Covers on a mobile robot are held by magnets, and each row of magnets needs something on the chassis to grip. The piece hangs under a horizontal plate on two M4 screws 100 mm apart, 15 mm behind the upright plane where the magnets meet it; there are four magnets of 12 mm diameter, 36 mm apart in a row whose centres lie 14 mm below the plate. It must stand a pull of 100 N across the row without bending, in dry indoor air with regular wiping, and 300 are needed a year.

Magnets decide the material: mild steel DC01, zinc plated because the robot is wiped down. An angle is the simplest link between a horizontal plate and an upright face, so it is laser-cut, tumbled and folded once.

Both legs are 24 mm. The magnets cover 8 to 20 mm below the plate, so they land wholly on flat metal: the bend's 4 mm outside radius ends above them, and 4 mm of leg remains below. The length is 140 mm, against 120 mm over the outer magnets, so a cover put on a few millimetres sideways still holds.

At 2 mm thick the upright leg sees 100 × 14 / (140 × 2² / 6) = 15 MPa from the full pull, far below yield. The screw holes are 4.5 mm clearance holes, which leave a little play for setting the face in line with the cover.

The model, in build123d:

```python
"""Cover catch. y points up, with y = 0 under the plate; z points out of the face that the magnets meet, with z = 0 on it. FRONT is thus down here."""

import math
from build123d import *

FRONT = (0, -1, 0)
CUT = Mode.SUBTRACT
HANGING = (Align.CENTER, Align.CENTER, Align.MAX)
CLEAR = {2.5: 2.9, 3: 3.4, 4: 4.5, 5: 5.5, 6: 6.6}  # ISO 273 medium
CATCH_L = 140
CATCH_LEG = 24
CATCH_T = 2
CATCH_PITCH = 100


def seats(points, way):
    """A place at each point, with z pointing out of the work."""
    return [Location(Plane(p, z_dir=way)) for p in points]


def holes(places, d, depth, sink=0):
    """Holes going in from each place, with a 90 degree countersink of diameter sink."""
    with Locations(*places):
        Cylinder(d / 2, depth, align=HANGING, mode=CUT)
        if sink:
            Cone(d / 2, sink / 2, (sink - d) / 2, align=HANGING, mode=CUT)


def pad(sketch, start, end, plane=Plane.XY, mode=Mode.ADD):
    """Extrudes a sketch between two heights above a plane."""
    extrude(plane.offset(start) * sketch, end - start, dir=plane.z_dir, mode=mode)


def blend(before, corner, after):
    """Start, middle and end of the arc that rounds a corner (x, y, radius)."""
    p, radius = Vector(*corner[:2]), corner[2] if len(corner) > 2 else 0
    if not radius:
        return [p]
    a, b = ((Vector(*q[:2]) - p).normalized() for q in (before, after))
    half = math.radians(a.get_angle(b)) / 2
    run = radius / math.tan(half)
    return [p + a * run, p + (a + b).normalized() * (radius / math.sin(half) - radius), p + b * run]


def outline(corners):
    """A closed sketch through corners (x, y) or (x, y, radius)."""
    turns = [blend(corners[k - 1], c, corners[(k + 1) % len(corners)]) for k, c in enumerate(corners)]
    with BuildSketch() as sketch:
        with BuildLine():
            for before, turn in zip(turns[-1:] + turns, turns):
                if (turn[0] - before[-1]).length > 1e-6:
                    Line(before[-1], turn[0])
                if len(turn) > 1:
                    ThreePointArc(*turn)
        make_face()
    return sketch.sketch


def strip(path, t):
    """The section of folded sheet. path is the outside of the metal, which lies to its left; corners are (x, y, outside radius)."""
    points = [Vector(*p[:2]) for p in path]
    normals = [(b - a).normalized().rotate(Axis.Z, 90) for a, b in zip(points, points[1:])]
    inner = []
    for p, corner, a, b in zip(points, path, normals[:1] + normals, normals + normals[-1:]):
        q = p + (a + b) * (t / (1 + a.dot(b)))
        inner.append((q.X, q.Y, corner[2] - math.copysign(t, a.cross(b).Z)) if len(corner) > 2 else (q.X, q.Y))
    return outline([*path, *inner[::-1]])


CATCH_SCREWS = seats([(x, -CATCH_T, -15) for x in (-CATCH_PITCH / 2, CATCH_PITCH / 2)], FRONT)

with BuildPart() as part:
    pad(strip([(-CATCH_LEG, 0), (0, 0, 2 * CATCH_T), (0, -CATCH_LEG)][::-1], CATCH_T), -CATCH_L / 2, CATCH_L / 2, Plane.YZ)
    holes(CATCH_SCREWS, CLEAR[4], CATCH_T)

result = part.part
```
